Two side brushes of a floor robot must turn in opposite senses from one shaft. This piece takes its motion from a nylon gear of 28 teeth, module 0.5, whose axis is 14 mm away, and passes it on at the same speed, reversed, to a round belt of 1.5 mm. It turns freely on a greased 3 mm steel shaft, which itself runs the same way at a third of its 400 rpm. From the top of the gearbox cover, the mating teeth are free from 0.2 to 2.1 mm, the belt's middle runs at 3.5 mm, and a retaining clip sits at 5.6 mm. The brush end of the belt runs on a 20 mm pitch diameter and must turn at 200 rpm against about 3 mN m. 100,000 are needed a year.

Reversing at equal speed calls for a twin of the mating gear: 28 teeth of module 0.5, 14 mm on the pitch circle. Halving the speed to the brush calls for a belt pitch diameter of 10 mm. Both are moulded as one piece, so no joint has to carry the torque.

Acetal suits both contacts, greased steel in the bore and nylon at the teeth. The bore is 3.2 mm, a running fit with 0.2 mm of play. The load is slight: 1.5 mN m at a 7 mm radius is 0.2 N on the teeth.

The piece is 5.2 mm high, which leaves 0.2 mm to the cover and 0.2 mm to the clip. The groove's floor is 8.5 mm across and its flanges 12 mm, so the cord lies below the rim. Two slides in the mould form this groove.

CAD program (CadQuery, mm):

```python
"""Idling pulley, about its own axis. Heights are above the floor; the top of the gearbox cover is at z = 41.5."""

import math
import cadquery as cq

THIN = 1.5  # inner mouldings
PLAY = 0.2  # running fits, on the diameter
SHAFT_D = 3
MODULE = 0.5
BACKLASH = 0.08
PULLEY_TEETH = 28
COVER_Z = 40
BELT_D = 1.5
BELT_Z = 45
SMALL_PULLEY_D = 10
PULLEY_H = 3.8
PULLEY_Z = BELT_Z - PULLEY_H / 2


def polar(r, angle):
    return r * math.cos(math.radians(angle)), r * math.sin(math.radians(angle))


PRESSURE_ANGLE = math.radians(20)


def flank(teeth, module):
    """Radius and half angle of an involute tooth at its root, where the involute starts, midway, and at its tip."""
    pitch = module * teeth / 2
    base, root, tip = pitch * math.cos(PRESSURE_ANGLE), pitch - 1.25 * module, pitch + module
    involute = lambda a: math.tan(a) - a
    half = lambda r: math.degrees((math.pi * module / 2 - BACKLASH) / (2 * pitch) + involute(PRESSURE_ANGLE) - involute(math.acos(min(base / r, 1))))
    start = max(base, root + 0.05)
    return [(r, half(r)) for r in (root, start, (start + tip) / 2, tip)]


def spur(teeth, z0, z1):
    """A spur wheel; the first tooth points along +x."""
    points = flank(teeth, MODULE)
    root, half = points[0]
    outline = cq.Workplane("XY", origin=(0, 0, z0)).moveTo(*polar(root, -half))
    for k in range(teeth):
        angle = 360 * k / teeth
        rise = [polar(r, angle - a) for r, a in points]
        fall = [polar(r, angle + a) for r, a in points]
        outline = (
            outline.lineTo(*rise[1])
            .threePointArc(rise[2], rise[3])
            .lineTo(*fall[3])
            .threePointArc(fall[2], fall[1])
            .lineTo(*fall[0])
            .lineTo(*polar(root, 360 * (k + 1) / teeth - half))
        )
    return outline.close().extrude(z1 - z0)


PULLEY_GEAR_Z = COVER_Z + THIN + 0.2


def pulley_section(d):
    """A pulley's rim for the round belt, d at the cord's middle, from its lower flange up."""
    floor, rim, land = d / 2 - BELT_D / 2, d / 2 + 1, 0.8
    return [(rim, PULLEY_Z), (rim, PULLEY_Z + land), (floor, BELT_Z - 0.6), (floor, BELT_Z + 0.6), (rim, PULLEY_Z + PULLEY_H - land),
            (rim, PULLEY_Z + PULLEY_H)]


hole = SHAFT_D + PLAY

top = PULLEY_Z + PULLEY_H
rim = (
    cq.Workplane("XZ")
    .polyline([(0, PULLEY_Z), *pulley_section(SMALL_PULLEY_D), (0, top)])
    .close()
    .revolve(360, (0, 0, 0), (0, 1, 0))
)
pulley = (
    spur(PULLEY_TEETH, PULLEY_GEAR_Z, PULLEY_Z + 0.5)
    .union(rim)
    .faces(">Z")
    .workplane(origin=(0, 0, top))
    .hole(hole)
)

# lead-in of the bore
pulley = (
    pulley.faces("<Z")
    .edges(cq.selectors.NearestToPointSelector((0, 0, PULLEY_GEAR_Z)))
    .chamfer(0.3)
)

result = pulley
```
